We need the fixed housing for the roll bearings of a camera mount. Take its front end as zero and measure aft.

Two sealed bearings, 10 x 19 x 5 mm, carry an overhung shaft. The rear one fills 27 to 32 mm. A spacer 22.2 mm long, with a 16 mm collar, separates their inner rings, which a screw in the shaft clamps together. That clamping force must not pass through the balls. Two split clamps with 25 mm bores, 6.4 mm wide, hold the housing at 5 and 27 mm. Screw heads on the shaft's flange turn 2 mm behind the 32 mm mark.

Payload and drive belt together load the front bearing with up to 250 N and the rear one with up to 320 N the other way. Use is outdoors and dusty. 500 a year.

Both bearings must share one axis, and every surface is round, so this is a sleeve turned from 6061 bar. It is 32 mm long and ends flush with the rear bearing, keeping the 2 mm to the turning screw heads.

Each end has an 18.985 mm seat, 5 mm deep, for a light press on the outer ring. Between them a 16.5 mm bore forms a step that the rear bearing rests on and leaves room for the spacer's collar. The step is 22 mm long, 0.2 mm less than the spacer. The front bearing therefore stops on the spacer just short of the step, and the shaft's screw squeezes only the inner rings.

Outside, the sleeve is 27 mm with two grooves of 25 mm diameter, 6.6 mm wide. The clamps sit in them and cannot creep along. Under each groove 3 mm of wall remains round the bearing.

The model, in build123d:

```python
"""Roll housing."""

from build123d import *

TUBE_D = 25
ROLL_CLAMPS = (-103, -81)
ROLL_HOUSING_X, ROLL_HOUSING_L, ROLL_STEP_BORE = -108, 32, 16.5
ROLL_BEARING = (10, 19, 5, 12.9)  # 6800-2RS: bore, outside, width, inner ring
HOUSING_D, HOUSING_GROOVE = 27, 6.6  # each clamp lies in a groove of the bearing housing
LEAD_IN = 0.4
PRESS = 0.015
ON_Z = (Align.CENTER, Align.CENTER, Align.MIN)


def turned(profile):
    """A body of revolution about z from (radius, z) corners."""
    with BuildPart() as part:
        with BuildSketch(Plane.XZ):
            Polygon(*profile, align=None)
        revolve(axis=Axis.Z)
    return part.part


def ring(bore, outside, length):
    with BuildPart() as part:
        Cylinder(outside / 2, length, align=ON_Z)
        Cylinder(bore / 2, length, align=ON_Z, mode=Mode.SUBTRACT)
    return part.part


ROLL_BORES = ((ROLL_BEARING[1] - PRESS, ROLL_BEARING[2]), (ROLL_STEP_BORE, ROLL_HOUSING_L - ROLL_BEARING[2]), (ROLL_BEARING[1] - PRESS, ROLL_HOUSING_L))
ROLL_GROOVES = [ROLL_HOUSING_X + ROLL_HOUSING_L - x for x in ROLL_CLAMPS[::-1]]
length = ROLL_HOUSING_L
bores = ROLL_BORES
grooves = ROLL_GROOVES

r, mouth = HOUSING_D / 2, bores[0][0] / 2
inside, z = [(mouth + LEAD_IN, 0)], LEAD_IN
for d, depth in bores:
    inside += [(d / 2, z), (d / 2, depth)]
    z = depth
if bores[-1][0] == bores[0][0]:
    inside[-1:] = [(mouth, length - LEAD_IN), (mouth + LEAD_IN, length)]
with BuildPart() as sleeve:
    add(turned([(r - LEAD_IN, 0), (r, LEAD_IN), (r, length), *inside[::-1]]))
    with Locations(*[(0, 0, z - HOUSING_GROOVE / 2) for z in grooves]):
        add(ring(TUBE_D, 2 * HOUSING_D, HOUSING_GROOVE), mode=Mode.SUBTRACT)

result = sleeve.part
```
